- Keeps a pivot pin from sliding out. Each machine has two pins of 30 mm and one of 50 mm, and one part must suit them all.
- Every pin sticks out of a flat steel plate, 20 or 25 mm thick. Against that plate the pin has a flat-bottomed slot across one side, 8.4 mm wide and 6 mm deep.
- The 30 mm pins must not turn either: friction in their bushes drags at them with up to 14 N·m.
- It must come off with a spanner when a pin is drawn.
- Spray, grit, occasional washing down.
- 36 a year.

The slot gives the thickness: 8 mm plate enters 8.4 mm with little play. A straight edge reaches 6 mm into the pin and rests on the slot's flat, so it stops both sliding and turning. On a 30 mm pin that flat is 24 mm wide. Friction of 14 N·m therefore presses on its corner with 14 / 0.012 = 1.2 kN, which two screws hold easily.

The plate is 80 × 25 mm, with two 11 mm holes for M10 screws, 50 mm apart. At that pitch the screw heads clear the 50 mm pin too, so one part serves both sizes.

I cut it from S235 by laser, with 4 mm corners, and have it zinc plated, since paint would fill the slot's play.

CAD program (FreeCAD, mm):

```python
"""Keeper."""

import FreeCAD as App
import Part
from FreeCAD import Vector

KEEPER = (80, 25)
KEEPER_BOLTS = 50
THIN = 8


def rect(w, h, thickness, radius):
    """A centred plate with rounded corners, standing on XY."""
    plate = Part.makeBox(w, h, thickness, Vector(-w / 2, -h / 2, 0))
    corners = [
        e for e in plate.Edges
        if e.BoundBox.ZLength > thickness / 2
    ]
    return plate.makeFillet(radius, corners)


def pierce(shape, d, *points):
    """Holes right through, along Z."""
    holes = [Part.makeCylinder(d / 2, 2000, Vector(x, y, -1000)) for x, y in points]
    return shape.cut(holes)


keeper = rect(*KEEPER, THIN, 4)
keeper = pierce(keeper, 11, (-KEEPER_BOLTS / 2, 0), (KEEPER_BOLTS / 2, 0))

result = keeper
Part.show(result)
```
